- Keeps rain out of a gas and dust sensor's two air ports, without starving them of air.
- It sits on the flat front of a mast that leans back 20°.
- Datum: middle of the line where that face meets the roof, measured up the face.
- Ports: two 24 mm holes, 66 mm up and 20 mm to each side.
- The sensor's own screw heads lie 48 mm to each side at the same height, under 2 mm proud.
- M3 threads are available at ±81 mm, 20 and 122 mm up.
- Two other screws, with 5.7 mm heads, lie at ±50 mm, 133 mm up. The face is 180 mm wide.
- Outdoors, all year.
- 120 a year.

Rain comes from above and the sides, so the hood closes those and stays open at the bottom. It is one blank of 1.5 mm 5052, folded six times: a front, a top, two sides, and flanges that lie on the mast.

Folding alone would leave both upper corners open, with holes of up to 5.5 × 3 mm beside the mast, and the top slopes 20° back and leads water to them. So the corners are welded shut and ground flush before the hood is coated. Water that runs down the face could also creep behind the top flange and on to the ports. So when the hood is fitted, the top flange is bedded in sealant that also fills the gaps at its two ends; the sealant is free of silicone, whose vapour can spoil gas sensors. Whoever takes the hood off to reach the sensor's screws must cut this seal and lay a new one.

The front stands 20 mm off and ends 13 mm up the face, about 20 mm clear of the roof. Splashes must climb 41 mm behind it to reach the ports. The open mouth is 139 × 18.5 mm, or 2,570 mm², nearly three times the area of both ports, so air moves freely.

The side flanges are 16 mm wide and carry the four screws, out at ±81 mm where a driver passes beside the box. The top flange is 1 mm narrower and ends 129 mm up, 1.15 mm under the neighbouring screw heads. At the full 16 mm it would clear them by only 0.15 mm, which is less than the play of the screws and the scatter of the folds, and could foul them. The outer corners are rounded to 5 mm, and the hood is powder coated.

CAD program (build123d, mm):

```python
"""Air hood. Open at the bottom; it keeps rain out of the air module.
The origin is the brief's datum; x runs across the mast's face, y up it and z out of it."""

import math
from build123d import *

UP = (0, 0, 1)
LEFT = (0, -1, 0)
ON_TOP = (Align.CENTER, Align.CENTER, Align.MIN)


def tan(degrees):
    return math.tan(math.radians(degrees))


def spots(frame, points, z=0):
    return [frame * Pos(x, y, z) for x, y in points]


def meet(*planes):
    """The corner of three planes."""
    a, b, c = (p.z_dir for p in planes)
    d, e, f = (p.z_dir.dot(p.origin) for p in planes)
    return (b.cross(c) * d + c.cross(a) * e + a.cross(b) * f) / a.dot(b.cross(c))


CLEAR = {3: 3.4, 4: 4.5, 5: 5.5, 6: 6.6, 8: 9}  # ISO 273 clearance holes
SHEET = 1.5
ROOF_RISE = 10
ROOF = Plane((0, 0, 529), x_dir=(1, 0, tan(ROOF_RISE)), z_dir=(-tan(ROOF_RISE), 0, 1))
MAST_Z = 753
MAST_Y = 90
MAST_FOOT_X = 50
MAST_FRONT_X = 127
MAST_CREASE = (236, 136)
MAST_TOE, MAST_HIP = (meet(ROOF, Plane.YZ.offset(x), Plane.XZ.offset(y)) for x, y in ((MAST_FOOT_X, MAST_Y), MAST_CREASE))
MAST_BROW = Vector(MAST_FRONT_X, -MAST_Y, MAST_Z)
MAST_FACE = Plane((MAST_TOE.X, 0, MAST_TOE.Z), x_dir=LEFT, z_dir=Vector(LEFT).cross(MAST_BROW - MAST_TOE))
AIR_HOOD_Y, AIR_HOOD_FOOT, AIR_HOOD_TOP, AIR_HOOD_H, AIR_HOOD_FLANGE, AIR_HOOD_R = 71, 13, 114, 20, 16, 5
AIR_HOOD_SCREWS = spots(Location(MAST_FACE), [(x, y) for x in (-81, 81) for y in (20, 122)], SHEET)


def rod(diameter, low, high, mode=Mode.ADD):
    with Locations((0, 0, low)):
        Cylinder(diameter / 2, high - low, align=ON_TOP, mode=mode)


def holes(places, diameter, depth=12, above=0):
    with Locations(*places):
        rod(diameter, -depth, above, Mode.SUBTRACT)


def sides_of(panel):
    return list(zip(panel, panel[1:] + panel[:1]))


def normal_of(panel):
    return sum((a.cross(b) for a, b in sides_of(panel)), Vector()).normalized()


def shared_side(side, panel):
    """The side of the panel that lies along the given one, if there is one."""
    a, b = side
    way = (b - a).normalized()
    for c, d in sides_of(panel):
        low, high = sorted(((c - a).dot(way), (d - a).dot(way)))
        if max((p - a).cross(way).length for p in (c, d)) < 1e-4 and min(high, (b - a).length) - max(low, 0) > 1:
            return c, d


def folded(panels, folds, out, t, radius=None, beside=(), stands_on=None):
    """Bent sheet. panels: the outer faces, drawn to sharp corners; out: the first one's outer side; folds: (parent, child) pairs.
    Other edges that meet, here or on the panels beside, are set back into open corners for a weld, and so are those that stand on a plane."""
    radius, panels, beside = radius or t, [[Vector(p) for p in panel] for panel in panels], [[Vector(p) for p in panel] for panel in beside]
    if normal_of(panels[0]).dot(Vector(out)) < 0:
        panels[0].reverse()
    for parent, child in folds:
        (a, b), (c, d) = next((side, twin) for side in sides_of(panels[parent]) if (twin := shared_side(side, panels[child])))
        if (b - a).dot(d - c) > 0:
            panels[child].reverse()
    flats, bends = [], {}
    for k, panel in enumerate(panels):
        normal, lines = normal_of(panel), []
        for i, (a, b) in enumerate(sides_of(panel)):
            inward, back = normal.cross(b - a).normalized(), 0
            if stands_on and max(abs(stands_on.to_local_coords(p).Z) for p in (a, b)) < 1e-4:
                back = max(t * normal.dot(stands_on.z_dir) / inward.dot(stands_on.z_dir), 0)
            for j, other in enumerate(panels + beside):
                if j != k and (twin := shared_side((a, b), other)):
                    onward = normal_of(other).cross(twin[1] - twin[0]).normalized()
                    angle, convex = onward.get_angle(-inward), onward.dot(normal) < 0
                    if (k, j) in folds or (j, k) in folds:
                        back, bends[k, j] = (radius + t * convex) * tan(angle / 2), (i, angle, convex)
                    else:
                        back = t * tan(angle / 2) + 0.2 * (j < len(panels))
            lines.append(Plane(a + inward * back, z_dir=inward))
        flats.append([meet(Plane(panel[0], z_dir=normal), lines[i - 1], lines[i]) for i in range(len(panel))])
    with BuildPart() as sheet:
        solids = [Solid.extrude(Face(Wire.make_polygon(flat)), normal_of(flat) * -t) for flat in flats]
        for parent, child in folds:
            i, angle, convex = bends[parent, child]
            (a, b), (c, d) = sides_of(flats[parent])[i], sides_of(flats[child])[bends[child, parent][0]]
            way, normal = (b - a).normalized(), normal_of(flats[parent])
            start, end = a + way * max((d - a).dot(way), 0), a + way * min((c - a).dot(way), (b - a).length)
            axis = Axis(a - normal * (radius + t), way) if convex else Axis(a + normal * radius, -way)
            solids.append(Solid.revolve(Face(Wire.make_polygon([start, end, end - normal * t, start - normal * t])), angle, axis))
        add(solids[0].fuse(*solids[1:], tol=1e-4) if folds else solids)
    return sheet.part


def wall(a, b, low, high):
    """An upright panel between two points of the plan."""
    return [(*a[:2], low), (*b[:2], low), (*b[:2], high), (*a[:2], high)]


def seen_from(frame, places):
    return [frame.inverse() * place for place in places]


y, low, top, out = AIR_HOOD_Y, AIR_HOOD_FOOT, AIR_HOOD_TOP, AIR_HOOD_Y + AIR_HOOD_FLANGE
flat = lambda x0, x1, y0, y1, z: [(x0, y0, z), (x1, y0, z), (x1, y1, z), (x0, y1, z)]
panels = [flat(-y, y, low, top, AIR_HOOD_H), wall((-y, top), (y, top), SHEET, AIR_HOOD_H), flat(4 - y, y - 4, top, top + AIR_HOOD_FLANGE - 1, SHEET)]  # the top flange stays clear of the screw heads above it
for side in (-1, 1):
    panels += [wall((side * y, low), (side * y, top), SHEET, AIR_HOOD_H), flat(side * y, side * out, low - 6, top + AIR_HOOD_FLANGE, SHEET)]
with BuildPart() as hood:
    add(folded(panels, [(0, 1), (1, 2), (0, 3), (3, 4), (0, 5), (5, 6)], UP, SHEET))  # the welds that close its upper corners are not drawn
    fillet(hood.edges().filter_by(Axis.Z).filter_by(lambda edge: abs(edge.center().X) > out - 1), AIR_HOOD_R)
    holes(seen_from(Location(MAST_FACE), AIR_HOOD_SCREWS), CLEAR[3])

result = hood.part
```
